A hand-pushed roll lifter stands on two front legs that can be pulled out. This part guides one leg under the deck.

- The leg is a 63.5 mm square tube. Its tail lies 500 mm behind the deck's front edge when in, and 271 mm when pulled out.
- The wheel pushes up with 3 kN, 465 mm ahead of that edge with the leg in and 694 mm with it out.
- A 19 mm locking sleeve crosses the leg 65 mm behind the edge and 38.1 mm below the deck's underside.
- The deck is mild steel. Its side is folded down with an inside radius of 8 mm, and 526 mm is free from front edge to rear fold.
- The underside is 174.6 mm above the floor; keep 90 mm of floor clearance.
- Indoor use; 240 a year.

The leg must slide, yet stay straight under a wheel load far ahead of its support. With the leg out, 3 kN × 694 / 271 mm puts about 7.7 kN on its tail.

A sawn length of square receiver tube does this without a fabricated box. Mild steel S235 welds readily to the deck. The tube is 76.2 mm square with a 5.9 mm wall, so its bore is 64.4 mm and leaves the leg 0.9 mm of play. It leaves 98 mm below it.

At 515 mm long, it covers the tail of a fully inserted leg and ends before the deck's rear fold. Outer corners of 9.5 mm radius clear the 8 mm bend, so the tube can lie against both deck faces.

One 19.5 mm hole passes through both side walls, 65 mm from the front, for the 19 mm sleeve. It lies at mid-height, which puts it 38.1 mm below the deck.

CAD program (build123d, mm):

```python
"""Leg socket, drawn standing on its front end.

z runs rearward from the deck's front edge, and x across the machine. The tube's axis lies 38.1 below the deck's underside.
"""

from build123d import *

SOCKET = 76.2
SOCKET_L = 515
SOCKET_WALL = 5.9
TUBE_R = 9.5
LEG_BOLT_X = 65
LEG_HOLE = 19.5


def box_tube(w, h, wall, radius, length):
    with BuildPart() as part:
        with BuildSketch():
            RectangleRounded(w, h, radius)
            RectangleRounded(w - 2 * wall, h - 2 * wall, radius - wall, mode=Mode.SUBTRACT)
        extrude(amount=length)
    return part.part


with BuildPart() as socket:
    add(box_tube(SOCKET, SOCKET, SOCKET_WALL, TUBE_R, SOCKET_L))
    with Locations(Plane.YZ * Pos(0, LEG_BOLT_X)):
        Hole(LEG_HOLE / 2)

result = socket.part
```
